When a gripper's piston rises 7.15 mm, this piece must drive three jaws, 120° apart, outward by 6 mm, and pull them back on the return. Taking the axis and the floor of its room as datum, each jaw has a T-slot that leans inward at 40° as it rises, 9.8 mm wide and 3.08 mm deep with a 5.2 mm neck on its inner side, whose outer face crosses radius 20.25 mm at height 0.3 mm when closed; a 12 mm sealed bore leads down to the piston's spacer, clamped on by an M5 screw 15.7 mm below the floor, and a cover lies 16.7 mm above it. The room is a 15 mm well with three arms at least 10.2 mm wide out to radius 19.5 mm, whose round ends reach 24.6 mm; when closed, the jaws' inner ends stand at radius 6 mm, from 1.9 mm above the floor upward. Each slot pulls with up to 446 N along the axis, over only 5.5 mm of slope when open, in grease, for 10 million cycles and 1,500 grippers a year.

Sliding under load for millions of strokes calls for a hard skin on a tough core: 16MnCr5, turned and milled, case-hardened, then ground on rod and slopes.

- Three arms carry T-shaped edges, 9.4 mm wide and 3 mm thick on a 4.6 mm web. That leaves 0.04 mm of play on each slope and 0.2 mm at each side.
- At friction 0.14 each slope takes about 594 N, half on each side of the web. Bending at the web is 6 × 297 × 1.35 / (5.5 × 3²) = 49 MPa.
- The head is 8.9 mm high. Raised, its top reaches 0.3 + 8.9 + 7.15 = 16.35 mm, clear of the cover.
- The arms' toes narrow at 45°, so they find the slots in assembly.
- The rod is 11.94 mm thick and 16 mm long, with a 1.5 mm relief under the head for the grinding wheel and a tapered end that spares the seal.

The model, in FreeCAD:

```python
"""Wedge hook; z = 0 is the underside of its head, 0.3 mm above the room's floor when closed."""

import FreeCAD as App
import Part
from FreeCAD import Vector
from math import cos, hypot, radians, tan

PITCH = {2: 0.4, 2.5: 0.45, 3: 0.5, 4: 0.7, 5: 0.8, 6: 1.0}  # ISO 261 coarse threads
WEDGE_ANGLE = 40  # of the slopes, from the axis
WEDGE_RATIO = tan(radians(WEDGE_ANGLE))
JAW_ANGLES = (0, 120, 240)
ROD_BORE_D = 12.0
SEAL_LEAD_L, SEAL_LEAD_W = 0.8, 0.4
WEDGE_D, WEDGE_H, WEDGE_CORNER = 37.5, 8.9, 3.5
TOE_R = 17.5  # from here each lobe's sides close in at 45 degrees, to find the jaw's T-slot
FLANGE_W, FLANGE_T, WEB_W = 9.4, 3.0, 4.6
SLOPE_R = 20.2  # where a lobe's outer slope meets the plane of the underside
HOOK_R = SLOPE_R - FLANGE_T / cos(radians(WEDGE_ANGLE))  # and its inner slope
SLOPE_RUN = WEDGE_H * WEDGE_RATIO
HUB_LOW_R, HUB_TOP_R = 6.2, 4.0
ROD_D, ROD_L, ROD_THREAD_L = ROD_BORE_D - 0.06, 16.0, 9.0
ROD_RELIEF_D, ROD_RELIEF_W = 11.4, 1.5
PISTON_SCREW = (5, 25, 11.2, 3.0)
ORIGIN, UP = Vector(0, 0, 0), Vector(0, 0, 1)


def polygon(points):
    """Face within a closed line through the points."""
    return Part.Face(Part.makePolygon(points + points[:1]))


def upright(profile, y=0.0):
    """Face of a profile of (x, z), at y."""
    return polygon([Vector(x, y, z) for x, z in profile])


def turned(profile):
    """Feature: a profile of (radius, z) revolved about Z."""
    return upright(profile).revolve(ORIGIN, UP, 360)


def core_depth(size, length):
    """Depth of the tap drill under a blind thread."""
    return length + 1.6 * PITCH[size]


def tapped_hole(size, length, mouth):
    """Feature: a tapped hole up from its mouth, to be cut."""
    thread = Part.makeCylinder(size / 2, length, mouth)
    core = Part.makeCylinder((size - PITCH[size]) / 2, core_depth(size, length), mouth)
    return thread.fuse(core)


half = FLANGE_W / 2

# Three-armed head, each toe pointed both ways
arm = polygon([Vector(0, -half, 0), Vector(TOE_R, -half, 0), Vector(TOE_R + half, 0, 0),
               Vector(TOE_R, half, 0), Vector(0, half, 0)]).extrude(Vector(0, 0, WEDGE_H))
arms = [arm.rotated(ORIGIN, UP, angle) for angle in JAW_ANGLES]
star = arms[0].multiFuse(arms[1:]).removeSplitter()
corners = sorted(star.Edges, key=lambda e: hypot(e.CenterOfMass.x, e.CenterOfMass.y))[:3]
star = star.makeFillet(WEDGE_CORNER, corners)
# The cylinder's seam lies between two arms
wedge = star.common(Part.makeCylinder(WEDGE_D / 2, WEDGE_H).rotated(ORIGIN, UP, 60))

# Each arm's outer slope, and a groove in both its sides for the jaw's hooks
slope = upright([(SLOPE_R, 0), (SLOPE_R, WEDGE_H), (SLOPE_R - SLOPE_RUN, WEDGE_H)],
                -FLANGE_W).extrude(Vector(0, 2 * FLANGE_W, 0))
cutters = [slope]
for side in (1, -1):
    groove = upright([(HUB_LOW_R, 0), (HOOK_R, 0), (HOOK_R - SLOPE_RUN, WEDGE_H), (HUB_TOP_R, WEDGE_H)],
                     side * WEB_W / 2)
    cutters.append(groove.extrude(Vector(0, side * FLANGE_W, 0)))
for angle in JAW_ANGLES:
    for cutter in cutters:
        wedge = wedge.cut(cutter.rotated(ORIGIN, UP, angle))

# Rod, with a relief for the grinding wheel and a lead-in for its seal
rod = turned([(0, 0), (0, -ROD_L), (ROD_D / 2 - SEAL_LEAD_W, -ROD_L), (ROD_D / 2, SEAL_LEAD_L - ROD_L), (ROD_D / 2, -ROD_RELIEF_W),
              (ROD_RELIEF_D / 2, -ROD_RELIEF_W), (ROD_RELIEF_D / 2, 0)])
wedge = wedge.fuse(rod).removeSplitter()
wedge = wedge.cut(tapped_hole(PISTON_SCREW[0], ROD_THREAD_L, Vector(0, 0, -ROD_L)))

result = wedge.removeSplitter()
Part.show(result)
```
